When a round floor robot of 2.75 kg runs into a chair leg at 0.27 m/s, this part should touch first and leave no mark. It lies in a groove round the front of the PC-ABS bumper; taking the robot's upright axis and the floor as datum, the groove runs from 29.25 to 35.65 mm high and is 0.5 mm deep in a wall of radius 162.4 mm at the groove's lower edge, which leans inwards by 1.8° going up, and it ends on each side 20.6 mm ahead of the axis at the bottom and about 23.3 mm at the top. Production is 100,000 a year, for indoor use at 5 to 40 °C.

A knock brings ½ × 2.75 × 0.27² = 0.1 J, and the hard wall must not touch first. The strip therefore stands 2 mm proud of the wall at its lower edge, with another 0.5 mm in the groove. It is 6.3 mm high, which leaves 0.05 mm at each edge.

EPDM stays soft over this temperature range and ages well in light. It is pressed and cured in its final curve, some 470 mm long, so no spring-back pulls at the bond. EPDM is hard to glue, so the back needs a primer.

The outer edges are bevelled by about 0.5 mm, so that they don't catch and peel. The ends slant with the groove. The back follows the wall's lean, while the outer face is nearly upright and meets furniture over most of its height.

CAD program (FreeCAD, mm):

```python
"""Buffer strip."""

import math
import FreeCAD as App
import Part
from FreeCAD import Vector

RADIUS = 162.5
SKIRT = 26  # lower edge of the white wall
LEAN = 1.8  # of the white wall
STRIP_Z, STRIP_H, STRIP_PROUD, STRIP_END = 29.3, 6.3, 2, 20.6


def tan(angle):
    return math.tan(math.radians(angle))


def wall_r(z):
    """Outer radius of the white wall."""
    return RADIUS - (z - SKIRT) * tan(LEAN)


def turned(profile, a0=0, a1=360):
    """A profile of (radius, z), revolved about an upright axis."""
    points = [Vector(r, 0, z) for r, z in profile]
    face = Part.Face(Part.makePolygon(points + points[:1]))
    solid = face.revolve(Vector(0, 0, 0), Vector(0, 0, 1), a1 - a0)
    return solid.rotated(Vector(0, 0, 0), Vector(0, 0, 1), a0)


def strip_ends():
    """What lies behind the strip's slanting ends."""
    z0, z1, end = STRIP_Z, STRIP_Z + STRIP_H, STRIP_END
    y0, y1 = -170, 170
    arc_start = Vector(end + 1.5, y0, z1 - 1.2)
    arc_end = Vector(end + 3.6, y0, z1 + 0.1)
    lines = Part.makePolygon([
        arc_end,
        Vector(end + 3.6, y0, z1 + 1),
        Vector(0, y0, z1 + 1),
        Vector(0, y0, z0 - 1),
        Vector(end - 0.3, y0, z0 - 1),
        arc_start,
    ])
    arc = Part.Arc(arc_start, Vector(end + 2.2, y0, z1 - 0.3), arc_end).toShape()
    return Part.Face(Part.Wire(lines.Edges + [arc])).extrude(Vector(0, y1 - y0, 0))


def strip_form():
    z0, z1 = STRIP_Z, STRIP_Z + STRIP_H
    out = wall_r(z0) + STRIP_PROUD
    band = turned([(wall_r(z0) - 0.5, z0), (out - 0.4, z0), (out, z0 + 0.4), (out - 0.1, z1 - 0.5), (out - 0.6, z1), (wall_r(z1) - 0.5, z1)], -85, 85)
    return band.cut(strip_ends())


result = strip_form()
Part.show(result)
```
